Charging contacts must sit ahead of and below a robot's steel frame, where a dock can reach them. This part carries them.

Datum: the line through two M5 bolts, 56 mm apart, on the underside of the frame's flat floor. The floor runs on 40 mm ahead of them.
- Contact block: 79 mm wide, 19 mm deep. The centre of its top is 81.5 mm ahead and 13.7 mm down, tilted 10 deg with its front low. Its two M5 threads are 36 mm apart, 2 mm ahead of its centre.
- A clamp for two charging leads hangs from two M3 screws, 28 mm apart, 54.5 mm behind the block's centre along the slope.
- A hand may catch the block with 100 N.
- The block must not sag noticeably in the dock.
- Dry indoor use. We build 200 a year.

This is a short cantilever with one change of slope, so I make it from a single 2.28 mm sheet of 5052 aluminium, 79 mm wide like the block. A flat part, 28 mm long, bolts under the floor. From a 10 deg knee the rest slopes down for 75 mm.

With 100 N down on the block, 81.5 mm from the bolts, the sheet beside their holes sees 8,150 / 59 mm³ = 138 MPa. That is below its yield of about 195 MPa, but a plain sheet would bend about 3 mm. Two beads, 1.8 mm deep, stiffen the slope. They start under the floor and are pressed downward, so they stay clear of it. They take only about a tenth off the 3 mm, because the sheet bends most between the bolts and the beads. The sag in the dock does not depend on them: each newton bends the sheet 0.03 mm, and the block with its contacts and screws weighs less than 1 N. A plain slope would do there too.

One press stroke forms the knee and both beads. The holes follow in a jig, because forming would shift them. The lead clamp's screws lie under the floor where the gap is only about 2 mm, so their holes are countersunk. Powder coat finishes it.

The model, in build123d:

```python
"""Tongue. The origin is on its underside at the knee, 17 mm ahead of the bolts and 2.28 mm below the floor; Y points back and Z up."""

from math import atan2, copysign, cos, degrees, radians, sin, sqrt, tan
from build123d import *

SIDES = (1, -1)
STEEL_T, STEEL_R = 2.28, 2.28  # sheet and its bend radius
CLEAR = {3: 3.4, 4: 4.5, 5: 5.5, 6: 6.6}
SINK = 6.72  # countersink for ISO 10642 M3
TONGUE_BOLT, SIDE_BOLT = (28, 40), (65, 22)  # the frame's M5 bolts, from its middle and its front; only the first pair holds the tongue
TONGUE_W, TONGUE_KNEE, TONGUE_REACH, TONGUE_BACK, TONGUE_DROP = 79, 23, 75, 28, 10
TONGUE_BEAD_X, TONGUE_BEAD, TONGUE_BEAD_H = 29.5, (14, 50), 1.8
BLOCK = (79, 19, 14.5)
BLOCK_Y = -TONGUE_REACH + BLOCK[1] / 2
BLOCK_SCREW = (18, -2)
CLEAT_Y = -11
CLEAT_SCREW = 14
BEAD_R = 5
BEAD_EDGE = 1


def outline(corners):
    """A face through corners (x, y), or (x, y, radius) where they are rounded."""
    ends = []
    for i, corner in enumerate(corners):
        p, r = Vector(*corner[:2]), corner[2] if len(corner) > 2 else 0
        a, b = ((Vector(*corners[k % len(corners)][:2]) - p).normalized() for k in (i - 1, i + 1))
        half = radians(a.get_angle(b)) / 2
        ends.append((p + a * r / tan(half), p + (a + b).normalized() * r * (1 / sin(half) - 1), p + b * r / tan(half)) if r else (p,))
    arcs = [Edge.make_three_point_arc(*e) for e in ends if len(e) == 3]
    lines = [Edge.make_line(p[-1], q[0]) for p, q in zip(ends, ends[1:] + ends[:1]) if (p[-1] - q[0]).length > 1e-6]
    face = Face(Wire(arcs + lines))
    return face if face.normal_at().Z > 0 else -face


def both_sides(half):
    return half + [(-c[0], *c[1:]) for c in half[::-1]]


def polar(r, angle):
    return r * cos(radians(angle)), r * sin(radians(angle))


def k_factor(t, r):
    return 0.38 if r <= t else 0.43 if r <= 3 * t else 0.5


def allowance(t, r, angle):
    return radians(abs(angle)) * (r + k_factor(t, r) * t)


def unfolded(t, r, legs, angles):
    """Where the bend lines and the far edge lie in the flat. Legs run between the sharp corners of the underside."""
    at, lines = legs[0], []
    for leg, angle in zip(legs[1:], angles):
        setback = (r + t * (angle > 0)) * tan(radians(abs(angle)) / 2)
        lines.append(at - setback + allowance(t, r, angle) / 2)
        at += allowance(t, r, angle) - 2 * setback + leg
    return *lines, at


def folded(blank, t, bends, base=(0, 0)):
    """The blank bent on its lines (from, to, angle, radius). The face that holds base stays flat; positive angles fold up."""
    zones = []
    for a, b, angle, r in bends:
        a, b = Vector(*a), Vector(*b)
        across = Vector(0, 0, 1).cross(b - a).normalized() * allowance(t, r, angle) / 2
        zones.append((outline([tuple(p)[:2] for p in (a - across, b - across, b + across, a + across)]), a, across, angle, r))
    panels, solids = list(blank.cut(*(z[0] for z in zones)).faces()), []

    def grow(panel, place, rest):
        panels.remove(panel)
        solids.append(place * Solid.extrude(panel, (0, 0, t)))
        met = [z for z in rest if panel.distance_to(z[0]) < 1e-4]
        for strip, a, across, angle, r in met:
            face = max(blank.intersect(strip).faces(), key=lambda f: f.area)
            child = next(p for p in panels if p.distance_to(face) < 1e-4)
            way = across.normalized() * copysign(1, (child.center() - a).dot(across))
            start, width = a - way * across.length, 2 * across.length
            hinge = Axis(start + Vector(0, 0, t + r if angle > 0 else -r), way.cross(Vector(0, 0, 1)))
            pivot = Pos(hinge.position) * Plane((0, 0, 0), z_dir=hinge.direction).location
            turn = lambda share: pivot * Rot(0, 0, angle * share) * pivot.inverse() * Pos(-way * width * share)
            first, last = (next(e for e in face.edges() if abs((e.center() - start).dot(way) - d) < 1e-4) for d in (0, width))
            if (first.center() + way * width - last.center()).length < 1e-4 and abs(first.length - last.length) < 1e-4:
                solids.append(place * Solid.revolve(Face.extrude(first, (0, 0, t)), abs(angle), hinge if angle > 0 else Axis(hinge.position, -hinge.direction)))
            else:
                ends = [sorted((e @ 0, e @ 1), key=hinge.direction.dot) for e in (first, last)]
                cuts = [(k / 2, [p + (q - p) * k / 2 for p, q in zip(*ends)]) for k in range(3)]
                solids.append(place * Solid.make_loft([turn(s) * Wire.make_polygon([p, q, q + (0, 0, t), p + (0, 0, t)]) for s, (p, q) in cuts]))
            grow(child, place * turn(1), [z for z in rest if z not in met])

    grow(next(p for p in panels if p.is_inside((*base, 0))), Location(), zones)
    return solids[0].fuse(*solids[1:]).clean()


BOLTS = [(s * x, y) for x, y in (TONGUE_BOLT, SIDE_BOLT) for s in SIDES]
TONGUE_LINE, TONGUE_EDGE = (-v for v in unfolded(STEEL_T, STEEL_R, [0, TONGUE_REACH], [-TONGUE_DROP]))
TONGUE_BENDS = [((-TONGUE_W, TONGUE_LINE), (TONGUE_W, TONGUE_LINE), -TONGUE_DROP, STEEL_R)]
BLOCK_SCREWS = [(s * BLOCK_SCREW[0], BLOCK_Y + BLOCK_SCREW[1]) for s in SIDES]
CLEAT_SCREWS = [(s * CLEAT_SCREW, CLEAT_Y) for s in SIDES]
TONGUE_HOLES = [(x, y - TONGUE_KNEE) for x, y in BOLTS[:2]]


def tongue_blank():
    return outline(both_sides([(TONGUE_W / 2, TONGUE_BACK, 3), (TONGUE_W / 2, TONGUE_EDGE, 1.5)]))


def tongue_beads(lift, floor):
    """They are pressed downward, and run in under the frame's floor."""
    one = bead(*TONGUE_BEAD, STEEL_T, TONGUE_BEAD_H, lift, floor)
    return [Rot(TONGUE_DROP, 0, 0) * Pos(s * TONGUE_BEAD_X, 0, STEEL_T) * Rot(0, 180, 0) * Rot(0, 0, -90) * one for s in SIDES]


def bead_section(t, high, lift, floor):
    """Half the line of a bead pressed into sheet of thickness t, lift above its inner face, closed down to floor."""
    crown, edge = BEAD_R + lift, BEAD_EDGE + t - lift
    centre, edge_z = high - BEAD_R, t + BEAD_EDGE
    edge_y = sqrt((crown + edge) ** 2 - (edge_z - centre) ** 2)
    slope = degrees(atan2(edge_z - centre, edge_y))
    on_crown = lambda a: (polar(crown, a)[0], centre + polar(crown, a)[1])
    on_edge = lambda a: (edge_y - polar(edge, a)[0], edge_z - polar(edge, a)[1])
    with BuildSketch() as s:
        with BuildLine():
            ThreePointArc(on_crown(90), on_crown(45 + slope / 2), on_crown(slope))
            ThreePointArc(on_edge(slope), on_edge(45 + slope / 2), on_edge(90))
            Polyline(on_edge(90), (edge_y, floor), (0, floor), on_crown(90))
        make_face()
    return s.face()


def bead(start, end, t, high, lift, floor):
    section = bead_section(t, high, lift, floor)
    with BuildPart() as p:
        for x, s in ((start, -1), (end, 1)):
            half = Plane((x, 0, 0), x_dir=(0, -s, 0), z_dir=(-s, 0, 0)) * section
            revolve(half, Axis((x, 0, 0), (0, 0, 1)), 180)
            extrude(half, end - start, dir=(-s, 0, 0))
    return p.part


with BuildPart() as p:
    add(folded(tongue_blank(), STEEL_T, TONGUE_BENDS, (0, 10)))
    add(tongue_beads(STEEL_T, 1))
    add(tongue_beads(0, -1), mode=Mode.SUBTRACT)
    with Locations(TONGUE_HOLES):
        Hole(CLEAR[5] / 2)
    with Locations(Rot(TONGUE_DROP, 0, 0)):
        with Locations(BLOCK_SCREWS):
            Hole(CLEAR[5] / 2)
        with Locations([(*c, STEEL_T) for c in CLEAT_SCREWS]):
            CounterSinkHole(CLEAR[3] / 2, SINK / 2, 2 * STEEL_T, 90)

result = p.part
```
